A mains tap selector needs a rotor that carries its live contact bridge and two sprung detent sliders. In mm; heights from the housing's floor, radii from the shaft.

- Shaft: 6 across, from height 16.2 up, flat 1.5 off axis to height 21.7. A clip at 22.7 retains the rotor.
- Bridge: 1.52 thick, radius -1.5 to 14, heights 2 to 9, on a 1.5 cross pin (radius 10.5, height 6.15). Spring: 4 across, radius 6.25, up to height 13.8.
- Sliders: 7.4 wide, heights 14.5 to 23.7, 90° either side of the bridge, noses out to 20.8; springs seated at radius 5.
- Housing: detent cam, radius 17 at its crests and 21 in its notches, up to height 19.5, then radius 22.3; lid at 24. Stops at radius 8.7 to 16, below height 11, 3.7 beside the bridge's centre line.
- 1.2 N m against the stops; 220 V; 3,000 yearly.

Shaft and knob can be touched, so the rotor is also an insulator. Bakelite keeps at least 2 mm between the bridge's spring and the shaft, and it stands the heat of the switching arc.

An 8 mm wide arm holds the bridge in a slot and the spring in a pocket. The same arm meets the stops with its flat sides, at a mean radius of 10.2 mm: 1.2 N m gives 1,200 / 10.2 = 118 N.

Above it, a crossbar holds the sliders in ways that are open at the top. They drop in from the front, and the lid shuts them in. A disc of 22 mm radius extends the ways, so the sliders are guided right out to their noses.

The shaft's flat drives a D-shaped seat. At 1.2 N m it presses with at least 3 x 1,200 / (5.1 x 2.6²) = 104 MPa at the edge. That is the weak spot and has to be tested.

It is injection moulded with draft, and a side pin forms the cross pin's hole.

The model, in CadQuery:

```python
"""Selector rotor."""

import math

import cadquery as cq

DRAFT, PHENOLIC_DRAFT = 0.5, 1
SHAFT_D = 6
SHAFT_FLAT = 1.5
GROOVE_W = 0.75
RIM_H = 0.6
HOUSING_DEPTH = 24
CAM_H = 19.5
ROTOR_R, ROTOR_Z, ROTOR_ARM, ROTOR_BAR, ROTOR_SEAT, SEAT_PLAY = 16.6, 3, 8, 14, 6.5, 0.14
DISC_R = 22
DISC_Z = CAM_H + 0.3
SLIDER_W = 7.4
SLIDER_Z = 14.5
SPRING_SEAT = 5
WAY_W = SLIDER_W + 0.35
CONTACT_R = 12.5
CONTACT_PROUD = 2
BRIDGE_T, BRIDGE_H, BRIDGE_FOOT, BRIDGE_DROP, BRIDGE_EYE, BRIDGE_EYE_Z = 1.52, 7, 3, 0.6, 3, 3.9
PIN_D = 1.5
PIN_HOLE = 1.6
PIN_X = 10.5
PIN = (PIN_X, 0, CONTACT_PROUD + BRIDGE_EYE_Z + (BRIDGE_EYE - PIN_D) / 2 - BRIDGE_DROP * PIN_X / CONTACT_R)
FLAT_L = (ROTOR_SEAT - 1, 8)
ROTOR_TOP = HOUSING_DEPTH - RIM_H - GROOVE_W
BRIDGE_SPRING = {"wire": 0.45, "outer": 4, "active_coils": 4, "free_length": 7, "fitted_length": 4.8}

# runs over the cam, and guides the sliders out to their tips
disc = (
    cq.Workplane("XY", origin=(0, 0, DISC_Z))
    .circle(DISC_R)
    .extrude(ROTOR_TOP - DISC_Z, taper=PHENOLIC_DRAFT)
)

bar_x = ROTOR_BAR / 2
bar_y = math.sqrt(ROTOR_R**2 - bar_x**2)
bar = (
    cq.Workplane("XY", origin=(0, 0, DISC_Z))
    .moveTo(bar_x, -bar_y)
    .lineTo(bar_x, bar_y)
    .threePointArc((0, ROTOR_R), (-bar_x, bar_y))
    .lineTo(-bar_x, -bar_y)
    .threePointArc((0, -ROTOR_R), (bar_x, -bar_y))
    .close()
    .extrude(SLIDER_Z - 2 - DISC_Z, taper=PHENOLIC_DRAFT)
)

arm = (
    cq.Workplane("XY", origin=(CONTACT_R / 2, 0, DISC_Z))
    .slot2D(CONTACT_R + ROTOR_ARM, ROTOR_ARM)
    .extrude(ROTOR_Z - DISC_Z, taper=PHENOLIC_DRAFT)
)

# ways of the sliders, which the lid shuts
ways = (
    cq.Workplane("XY", origin=(0, 0, ROTOR_TOP))
    .rarray(1, 2 * SPRING_SEAT + DISC_R - 0.1, 1, 2)
    .rect(WAY_W, DISC_R)
    .extrude(SLIDER_Z - ROTOR_TOP, taper=DRAFT)
)

# slot of the bridge
bridge_slot = (
    cq.Workplane("XY", origin=(CONTACT_R / 2, 0, ROTOR_Z))
    .rect(CONTACT_R + BRIDGE_FOOT + 0.8, BRIDGE_T + 0.35)
    .extrude(BRIDGE_H, taper=DRAFT)
)

# pocket of its spring
spring_pocket = (
    cq.Workplane("XY", origin=(CONTACT_R / 2, 0, 0))
    .circle(BRIDGE_SPRING["outer"] / 2 + 0.35)
    .extrude(CONTACT_PROUD + BRIDGE_H + BRIDGE_SPRING["fitted_length"], taper=DRAFT)
)

pin_hole = cq.Workplane("XZ", origin=PIN).circle(PIN_HOLE / 2).extrude(DISC_R, both=True)

# D-shaped seat of the shaft
seat_r = SHAFT_D / 2 + SEAT_PLAY
seat_x = -SHAFT_FLAT - SEAT_PLAY
seat_y = math.sqrt(seat_r**2 - seat_x**2)
seat = (
    cq.Workplane("XY", origin=(0, 0, ROTOR_TOP))
    .moveTo(seat_x, -seat_y)
    .threePointArc((seat_r, 0), (seat_x, seat_y))
    .close()
    .extrude(-ROTOR_SEAT - 0.2, taper=DRAFT)
)

# leads the flat in
lead_in = cq.Workplane(
    obj=cq.Solid.makeCone(
        SHAFT_FLAT,
        SHAFT_D / 2,
        SHAFT_FLAT,
        pnt=cq.Vector(0, 0, ROTOR_TOP - ROTOR_SEAT + FLAT_L[0] - SHAFT_FLAT),
    )
)

rotor = (
    disc.union(bar)
    .union(arm)
    .cut(ways)
    .cut(bridge_slot)
    .cut(spring_pocket)
    .cut(pin_hole)
    .cut(seat)
    .faces(">Z")
    .workplane(origin=(0, 0, ROTOR_TOP))
    .cskHole(SHAFT_D + 0.4, SHAFT_D + 1.2, 82, depth=ROTOR_SEAT - FLAT_L[0] + 0.2)
    .cut(lead_in)
)

result = rotor
```
